A servo motor must be joined to a strain-wave reducer and both fixed in a robot's shoulder.

Datum: the reducer's seat, z toward the reducer.
- Housing: bulkhead face at z = −10, with a Ø84 bore and twelve M4 threads on Ø102. The screws come through the reducer.
- Reducer: Ø110 flange, centred in Ø88 by a pilot at most 1.5 mm high. Its input hub is Ø24 and starts at z = −6.
- Motor: 60 mm square, pilot Ø50 × 3, four M5 screws on Ø70. Its 30 mm shaft must end at z = 8.
- Seal 17 × 30 × 7 on the shaft's sleeve; grease stays on the reducer's side.
- Grease enters and leaves on opposite sides of the hub: one way by a Ø3 duct in the bulkhead, 45.5 mm from the axis and midway between two of the M4 threads, the other by a 4 mm tube beside the motor.
- Peak torque 217 N m, tilt 215 N m.
- One per robot, 400 a year.

The motor's shaft fixes the length: 30 mm back from z = 8 puts the motor's face at z = −22. All fits share one axis, so I turn the piece from a 6061-T6 slug and drill it on the mill.

A Ø110 flange, 10 mm thick, is clamped between reducer and bulkhead. Twelve M4 screws at about 5 kN hold 12 × 5 × 0.15 × 51 = 460 N m by friction, against 217. Behind it a Ø83.9 spigot centres in the housing and takes the motor's pilot and threads. A 1.5 mm lip of Ø87.98 centres the reducer.

The seal has a Ø30 seat, open toward a Ø61 grease room.

Two Ø3.5 ways are drilled inward from the rim at z = −5, halfway through the flange, and plugged at the rim. One meets the bulkhead's duct, sealed by a small O-ring in a recess. The other meets an M6 port 35.5 mm from the axis, just outside the motor's side.

The model, in CadQuery:

```python
"""Motor adapter 25."""

import math
import cadquery as cq

LEAD_IN = 0.5
SLIP, SPIGOT_PLAY = 0.02, 0.1  # clearance: what centres a gear or a dowel, or is bonded; a spigot in its register, which the screws then clamp
PITCH = {3: 0.5, 4: 0.7, 5: 0.8, 6: 1, 8: 1.25, 10: 1.5, 12: 1.75, 18: 1.5}  # M18 is fine
CLEAR = {3: 3.4, 4: 4.5, 5: 5.5, 6: 6.6, 8: 9, 10: 11}


def ring(pcd, count, start, level):
    angles = [math.radians(start + 360 * k / count) for k in range(count)]
    return [(pcd / 2 * math.cos(a), pcd / 2 * math.sin(a), level) for a in angles]


MOTOR_400 = {"pilot": 50, "pilot_h": 3, "pcd": 70, "screw": 5, "screws": 4}
REDUCER_25 = {"od": 110, "pcd": 102, "screw": 4, "screws": 12, "start": 15, "pilot": 88}  # 258 N m of tilt allowed, 215 asked at the peak torque of the robot's upright axis in the worst pose
HAT_PILOT_H = 1.5
SEAL_17 = (17, 30, 7)

ADAPTER_T = 22
ADAPTER_SPIGOT = 84
ADAPTER_25_FLANGE = 10
ADAPTER_25_ROOM = 61
SEAL_17_Z = -16
GREASE_Z = -5
PORT_D = 6
PORT_R = 35.5
DUCT_D, DUCT_R, DUCT_SEAL = 3, 45.5, (3, 1)  # a drilled duct, sealed where it crosses from casting to adapter

pilot_top = MOTOR_400["pilot_h"] - ADAPTER_T + 0.5
# rows of (diameter, from, to)
outer_rows = [
    (ADAPTER_SPIGOT - SPIGOT_PLAY, -ADAPTER_T, -ADAPTER_25_FLANGE),
    (REDUCER_25["od"], -ADAPTER_25_FLANGE, 0),
    (REDUCER_25["pilot"] - SLIP, 0, HAT_PILOT_H),
]
inner_rows = [
    (MOTOR_400["pilot"], -ADAPTER_T, pilot_top),
    (24, pilot_top, SEAL_17_Z),
    (SEAL_17[1], SEAL_17_Z, -8.5),
    (ADAPTER_25_ROOM, -8.5, HAT_PILOT_H),
]


def contour(rows, outside):
    """(diameter, z) along one side of a turned piece, with a chamfer on each corner that stands out."""
    points, sign = [], 1 if outside else -1
    for k, (d, z0, z1) in enumerate(rows):
        ends = []
        for j, z, inward in ((k - 1, z0, 1), (k + 1, z1, -1)):
            step = sign * (d - rows[j][0]) / 2 if 0 <= j < len(rows) else 2
            c = round(min(LEAD_IN, step / 2, (z1 - z0) / 4, d / 25), 1)
            ends.append([(d - 2 * sign * c, z), (d, z + inward * c)] if c > 0 else [(d, z)])
        points += ends[0] + ends[1][::-1]
    return points


def spun(points):
    """Revolves a half section of (radius, z) about z."""
    return cq.Workplane("XZ").polyline(points).close().revolve(360, (0, 0), (0, 1))


def flat_hole(d, depth):
    return spun([(0, 0.3), (d / 2, 0.3), (d / 2, -depth), (0, -depth)])


def blind_hole(d, depth):
    r = d / 2
    return spun([(0, 0.3), (r, 0.3), (r, -depth), (0, -depth - 0.6 * r)])


def tapped_hole(d, depth):
    r, core, deep = d / 2, (d - PITCH[d]) / 2, depth + 2 * PITCH[d]
    return spun([(0, 0.3), (r, 0.3), (r, -depth), (core, -depth), (core, -deep), (0, -deep - 0.6 * core)])


def drill(body, bit, way, points):
    """Cuts a hole at each point of a face that looks along the way."""
    for p in points:
        place = cq.Plane(origin=p, xDir=(1, 0, 0), normal=way).location
        body = body.cut(cq.Workplane(obj=bit.val().moved(place)))
    return body


UP, DOWN = (0, 0, 1), (0, 0, -1)

profile = contour(outer_rows, True) + contour(inner_rows, False)[::-1]
piece = spun([(d / 2, z) for d, z in profile])

# reducer screws
piece = drill(piece, flat_hole(CLEAR[REDUCER_25["screw"]], ADAPTER_25_FLANGE + 1), UP,
              ring(REDUCER_25["pcd"], REDUCER_25["screws"], REDUCER_25["start"], 0))

# motor screws
piece = drill(piece, tapped_hole(MOTOR_400["screw"], 11.5), DOWN,
              ring(MOTOR_400["pcd"], MOTOR_400["screws"], 45, -ADAPTER_T))

# One way is reached by a duct from the casting, the other by a tube.
piece = drill(piece, tapped_hole(PORT_D, ADAPTER_T + GREASE_Z - 2 * PITCH[PORT_D]), DOWN, [(0, PORT_R, -ADAPTER_T)])
duct = [(0, -DUCT_R, -ADAPTER_25_FLANGE)]
piece = drill(piece, blind_hole(DUCT_D, ADAPTER_25_FLANGE + GREASE_Z), DOWN, duct)
piece = drill(piece, flat_hole(5.5, 0.75 * DUCT_SEAL[1]), DOWN, duct)

# Two ways are drilled from the rim, where they are plugged, to opposite sides of the wave generator.
rim = REDUCER_25["od"] / 2
for side in (1, -1):
    start = [(0, side * rim, GREASE_Z)]
    piece = drill(piece, tapped_hole(5, 7.2), (0, side, 0), start)
    piece = drill(piece, blind_hole(3.5, rim - (ADAPTER_25_ROOM / 2 - 0.5)), (0, side, 0), start)

result = piece
```
